This part closes the outboard end of a greased wheel bearing housing on a 10 t cart, and keeps the bearing from moving outward.

All depths are from the housing's machined end face. The bore is 125 mm, and the bearing's outer ring ends 15 mm inside. A locknut 85 in diameter fills that depth on the turning axle, and the axle's tip stands 2 mm out of the face. The face has four M10 threads, 20 deep, on a 150 mm circle, and is about 174 across. The cart's skirt is 55 mm away.

If the wheel slides sideways, the ring pushes outward with up to 38 kN. Dust and splashed water come up from the floor. Make it for 240 a year.

The cover has two jobs: a lid for the grease and a stop for the bearing. I turn it in one piece from C45 bar and drill its bolt holes on the mill.

A spigot of 124.9 mm enters the bore and reaches 14.8 mm in. The 0.2 mm that remains lets the flange seat fully on the housing and close it, while the bearing can hardly move.

The spigot is hollow, 112 mm inside, which clears the locknut by 13.5 mm all round. Its chamfered end carries 38 kN at about 21 MPa. The hollow runs 7 mm on into the flange, so the axle's tip has 5 mm of air and the lid is still 7 mm thick.

The flange is 170 across and 14 thick. Acting 16 mm inside the bolt circle, the push bends it to about 38,000 x 16 / (392 x 14² / 6) = 47 MPa. Each of the four M10 bolts takes 9.5 kN.

The part in CadQuery (millimetres):

```python
"""Blind cover."""

import cadquery as cq

ROLLER = (70, 125, 31)  # spherical roller bearing 22214
HOUSING_U = 110
HOUSING_W = 70
HOUSING_SHOULDER = 24
COVER_D = 170
COVER_T = 14
COVER_PCD = 150
COVER_PLAY = 0.2
BEARING_U, COVER_U = HOUSING_U + HOUSING_SHOULDER, HOUSING_U + HOUSING_W
NUT_U = BEARING_U + ROLLER[2]
CLEAR = {3: 3.4, 4: 4.5, 5: 5.5, 6: 6.6, 8: 9, 10: 11, 12: 13.5, 16: 17.5, 20: 22}

SPIGOT_D, LOCATING_L = ROLLER[1] - 0.1, COVER_U - NUT_U


def make_blind_cover():
    spigot = (
        cq.Workplane("XY")
        .circle(SPIGOT_D / 2)
        .extrude(COVER_PLAY - LOCATING_L)
        .faces("<Z").edges().chamfer(1)
    )
    return (
        cq.Workplane("XY")
        .circle(COVER_D / 2)
        .extrude(COVER_T)
        .faces(">Z").edges().chamfer(1)
        .faces("<Z").edges().chamfer(0.5)
        .union(spigot)
        .faces("<Z").workplane(origin=(0, 0, 0))
        .hole(112, LOCATING_L - COVER_PLAY + COVER_T / 2)
        .faces("<Z").edges(cq.selectors.RadiusNthSelector(0)).chamfer(0.5)
        .faces(">Z").workplane(origin=(0, 0, 0))
        .polarArray(COVER_PCD / 2, 45, 360, 4)
        .hole(CLEAR[10])
    )


result = make_blind_cover()
```
